When the arm of a small robot is drawn out by hand, the rear end of each sliding rail must stay hooked to the fixed rail above it. Design that hook.
- Sliding rail: 20 mm square, with an M5 thread in the centre of its end face.
- Fixed rail: 0.2 mm above it, with a slot in its underside. The mouth is 6.2 mm wide at its narrowest. Behind the lip, 1.8 mm deep, it opens to 11 mm, then narrows from 3.45 mm deep to 5.7 mm wide at 6.1 deep.
- It slides 100 mm and then stops against a 4 mm steel dowel that stands upright in that slot. The other stop is a hinge face behind it, which closes the fixed rail's end and reaches no lower than that rail's underside.
- Load: 20 N up or down.
- Between the hinge and the rail's end there is little length to spare; keep it under 4 mm.
- Dry dust, no grease. 600 a year.

Seen from the end, the hook is a flat outline, so it can be laser-cut from 3 mm stainless with no further forming. Stainless suits the knocks against the steel dowel.

The lower part is a 20 mm square that covers the rail's end, with a 5.5 mm hole for the M5 screw, whose head passes below the hinge. From its top a neck 5.7 mm wide passes the 6.2 mm mouth with 0.25 mm on each side. It widens to a 9.6 mm head that hooks 1.7 mm behind each lip, with 0.2 mm of play in height. The head's upper corners slope inward to follow the slot.

So the head slides without grease but cannot drop out, and the same head meets the dowel at the end of travel. The neck's section is 17 mm², so 20 N is about 1 MPa.

CAD program (build123d, mm):

```python
"""Rail key."""

from functools import cache
from build123d import *

PLATE = 3  # thickness of the stainless sheet
CLEAR = {3: 3.4, 4: 4.5, 5: 5.5, 6: 6.6}  # ISO 273, medium
RAIL = 20
RAIL_PLAY = 0.2
KEY_HEAD = ((2.85, 0), (2.85, 2), (4.8, 2), (4.8, 3.5), (3.4, 4.9))  # half width, depth in the fixed rail's slot


def holes(d, points):
    with Locations(*points):
        Circle(d / 2, mode=Mode.SUBTRACT)


def mirrored(half):
    return [*half, *[(-x, y) for x, y in half[::-1]]]


@cache
def make_rail_key():
    """End plate of the sliding rail; its head runs in the fixed rail's slot. The origin is the centre of the sliding rail's end face; y is upward."""
    face = RAIL / 2 + RAIL_PLAY
    with BuildPart() as key:
        with BuildSketch():
            Polygon(*mirrored([(RAIL / 2, -RAIL / 2), (RAIL / 2, RAIL / 2), (KEY_HEAD[0][0], RAIL / 2), *[(u, face + d) for u, d in KEY_HEAD[1:]]]), align=None)
            holes(CLEAR[5], [(0, 0)])
        extrude(amount=PLATE)
    return key.part


result = make_rail_key()
```
